On a paddy mower the cutter's arm, a bar 25 mm wide and 8 mm thick, is held down on a block by two M5 bolts 23 mm apart, and this part lies on the bar under the bolts' heads to stiffen its root; the block reaches 8 mm ahead of the front bolt and 17 mm behind the rear one. When the head strikes a stump, 31 N m bends the bar down over the block's front edge and lifts its tail against the bolts. As the arm swings up, a jaw 20 mm wide meets the bar's rear end, 19.5 mm behind the rear bolt, and stands 3 mm above the bar's top; 20 pieces are needed a year, for wet and muddy work.

A flat strip under the bolt heads would bend along with the bar. Folding up both edges makes a channel that is far stiffer for the same 2 mm sheet. 5052 takes the folds, and laser cutting needs no tool for 20 pieces.

The channel is 30 mm wide outside. Its floor is 52.5 mm long, from 4 mm ahead of the block's front edge to just past its rear edge, so it covers the whole length over which the bar's bending fades out. But it can share that bending only from the front bolt back: nothing ties its nose to the bar, which bends down and away from it. At the block's front edge the bar carries the 31 N m alone, at 31,000 / (25 x 8² / 6) = 116 N/mm²; its 6061-T6 yields at about 275, so it holds there without the channel's help. The cheeks rise from 11 mm at the nose to about 22 mm at the floor's rear end.

The floor stops 2 mm short of the bar's end, so that the jaw meets the bar and not the sheet. The cheeks run on for 19.5 mm, and with 26 mm between them they pass either side of the jaw. Two 5.5 mm holes take the bolts. The part is tumbled and anodised.

The model, in FreeCAD:

```python
"""Arm bracket. It stiffens the arm's root from above.

The arm points toward -x. The origin lies 15.5 mm behind the bar's rear end and 12 mm above its top.
"""

import math

import FreeCAD as App
import Part
from FreeCAD import Vector

CLEAR = {3: 3.4, 4: 4.5, 5: 5.5, 6: 6.6, 8: 9}  # clearance holes by thread
SHEET = 2
BEND_R = 2
ARM_ROOT = -15.5
ARM_TOP = -12
ARM_SCREWS = (-35, -58)
CHEEK_W, CHEEK_NOSE, CHEEK_LOW, CHEEK_CREST, CHEEK_CUT = 30, -70, -1, (2, 14), -4


def rounded_face(points, radii):
    """A flat face inside a closed outline, with a radius for each corner (0 keeps it sharp)."""
    corners = []
    for i, (p, r) in enumerate(zip(points, radii)):
        if r == 0:
            corners.append((p, None, p))
            continue
        a = (points[i - 1] - p).normalize()
        b = (points[(i + 1) % len(points)] - p).normalize()
        half = a.getAngle(b) / 2
        reach = r / math.tan(half)
        middle = p + (a + b).normalize() * (r / math.sin(half) - r)
        corners.append((p + a * reach, middle, p + b * reach))

    edges = []
    for i, (start, middle, end) in enumerate(corners):
        edges.append(Part.LineSegment(corners[i - 1][2], start).toShape())
        if middle is not None:
            edges.append(Part.Arc(start, middle, end).toShape())
    return Part.Face(Part.Wire(edges))


def cheek_outline():
    root = ARM_ROOT - SHEET
    corners = [(root, ARM_TOP), (root, CHEEK_CUT - SHEET), (CHEEK_CREST[0], CHEEK_CUT), CHEEK_CREST, (CHEEK_NOSE, CHEEK_LOW), (CHEEK_NOSE, ARM_TOP)]
    return rounded_face([Vector(x, -CHEEK_W, z) for x, z in corners], [0, 1, 4, 8, 2, 0])


outer = CHEEK_W / 2
inner = outer - SHEET
channel = [
    (-outer, CHEEK_CREST[1]), (-outer, ARM_TOP), (outer, ARM_TOP), (outer, CHEEK_CREST[1]),
    (inner, CHEEK_CREST[1]), (inner, ARM_TOP + SHEET), (-inner, ARM_TOP + SHEET), (-inner, CHEEK_CREST[1]),
]
section = rounded_face(
    [Vector(2 * CHEEK_NOSE, y, z) for y, z in channel],
    [0, BEND_R + SHEET, BEND_R + SHEET, 0, 0, BEND_R, BEND_R, 0],
)

bracket = section.extrude(Vector(-4 * CHEEK_NOSE, 0, 0))
bracket = bracket.common(cheek_outline().extrude(Vector(0, 2 * CHEEK_W, 0)))
for x in ARM_SCREWS:
    bracket = bracket.cut(Part.makeCylinder(CLEAR[5] / 2, 3 * SHEET, Vector(x, 0, ARM_TOP - SHEET)))

result = bracket.removeSplitter()
Part.show(result)
```
